The gas hose of a barbecue screws onto this fitting, which passes through the skirt of the grill's base. Positions run outward from the end of the feed pipe inside.

- Feed pipe: stainless steel, 8 mm outside, 6 mm bore; this joint is never opened.
- Hose: swivel nut G 1/4 left hand with 45 degree cone, EN 560. The joint's mouth is at 64 mm; the nut covers the last 8 mm.
- The skirt's outside is at about 34 mm.
- The base grips between two upright faces, 14.1 mm apart, from about 11 to 34 mm.
- A clamp reaches from -10 to 8 mm and presses upward into a 120 degree vee.
- Owners tighten the nut to 20 Nm with one spanner; the pipe may be twisted by 2 degrees at most.
- Propane at 37 mbar, outdoors.
- 20,000 a year.

The grip wants two parallel faces and the vee wants a 120 degree corner. Hexagon bar, 14 mm across flats, has both as drawn. Brass C360 turns easily, brazes to the pipe and stands the weather.

The hexagon runs for 60 mm, through clamp, grip and skirt, with 0.05 mm of play at each flat. So the bar turns only about a degree before the base takes the spanner's torque, and the pipe is barely twisted.

At the inner end a socket 8.1 mm across and 9 mm deep leaves 0.05 mm all round for the braze. At the outer end come a 3 mm relief, 11 mm across, and 10 mm of thread. The relief is the weakest section that carries the whole torque: 20 Nm there gives 84 MPa in shear. Thread and cone are cut in one chucking, so they run true to each other, and a 6 mm gas way continues the pipe's bore.

The part in CadQuery (millimetres):

```python
"""Hose adapter; z runs outward from its inner end. The feed pipe ends at z = 9, so the brief's positions are z - 9."""

from math import cos, radians, tan
import cadquery as cq

GAS_WAY = 6
PIPE_D = 8
ADAPTER_AF, ADAPTER_HEX, ADAPTER_L, ADAPTER_SOCKET, BRAZE_GAP = 14, 60, 73, 9, 0.05
INLET_D = 13.16
INLET_MOUTH = 9.5
INLET_CONE = 45
RELIEF_D = 11
RELIEF_W = 3


def slope(angle):
    return tan(radians(angle))


def turned(*outline):
    """A solid of revolution about z from its (r, z) outline."""
    return cq.Workplane("XZ").polyline(outline).close().revolve(360, (0, 0), (0, 1))


def hexagon_bar(af, length, *outline):
    """Hexagon bar that is turned to an (r, z) outline."""
    return (
        cq.Workplane("XY")
        .workplane(offset=min(z for _, z in outline))
        .polygon(6, af / cos(radians(30)))
        .extrude(length)
        .intersect(turned(*outline))
    )


flat, socket, bore, r = ADAPTER_AF / 2 - 0.5, PIPE_D / 2 + BRAZE_GAP, GAS_WAY / 2, INLET_D / 2
start, lead = ADAPTER_HEX + RELIEF_W, 1

result = hexagon_bar(
    ADAPTER_AF, ADAPTER_L,
    (socket, 0), (flat, 0), (flat + 2, 2), (flat + 2, ADAPTER_HEX - 2), (flat, ADAPTER_HEX),
    (RELIEF_D / 2, ADAPTER_HEX), (RELIEF_D / 2, start), (r, start), (r, ADAPTER_L - lead), (r - lead, ADAPTER_L),
    (INLET_MOUTH / 2, ADAPTER_L), (bore, ADAPTER_L - (INLET_MOUTH / 2 - bore) / slope(INLET_CONE / 2)),
    (bore, ADAPTER_SOCKET + (socket - bore) / slope(59)), (socket, ADAPTER_SOCKET),
)
```
